- Purpose: bolt one side of a walk-behind machine's handlebar to its deck.
- Positions are measured outward from the machine's centreline.
- The bar, a 22.2 mm round tube, stands upright on the part at 205 mm and is welded to it.
- Two M8 bolts at 95 and 170 mm go down through a 38.1 mm square tube that runs across under the deck sheet. Bar and bolts stand on that tube's centreline.
- Load: half of a folded mast leans on each bar, on bumps with 93 N to the rear at 640 mm above the deck. Count on 60 N·m, as if the bar's stay carried only the downward part of that load.
- A spanner must reach both bolt heads.
- Used outdoors; 120 a year.

The bolts stand inboard of the bar, so the 60 N·m twists the plate on its way to them. That sets the thickness. A section of 46 x 6.35 mm sees about 106 MPa in shear, which S235 bears; a 3 mm plate would see over 400 MPa.

The plate is 150 mm long, from 75 to 225 mm off the centreline. That leaves 9 mm outside the bar for its weld, and 20 mm beyond the inner bolt. The width of 46 mm covers the deck tube, whose edge lies 19 mm from the bolts. The bolts therefore share 60 / 0.019 = 3.2 kN, which is little for M8.

The two 9 mm holes are cut with the outline by laser. The corners have a 5 mm radius. The piece is tumbled, welded to its bar and painted with it. It is symmetrical through its thickness, so turned over it serves the other side.

The part in FreeCAD (millimetres):

```python
"""Handlebar foot. Origin: the middle of its underside, 150 mm from the machine's centreline; x points outward."""

import FreeCAD as App
import Part
from FreeCAD import Vector

T64 = 6.35
CLEAR = {3: 3.4, 4: 4.5, 5: 5.5, 6: 6.6, 8: 9, 10: 11, 12: 13.5}  # ISO 273 clearance holes
BAR_BOLT_YS = (95, 170)
BAR_FOOT_Y = 150
length = 150
width = 46
t = T64
holes = [(y - BAR_FOOT_Y, 0, CLEAR[8]) for y in BAR_BOLT_YS]
corner = 5

bar = Part.makeBox(length, width, t, Vector(-length / 2, -width / 2, 0))
if corner:
    uprights = [e for e in bar.Edges if abs(e.CenterOfMass.z - t / 2) < 1e-6]
    bar = bar.makeFillet(corner, uprights)
for x, y, d in holes:
    bar = bar.cut(Part.makeCylinder(d / 2, t + 2, Vector(x, y, -1)))

result = bar
Part.show(result)
```
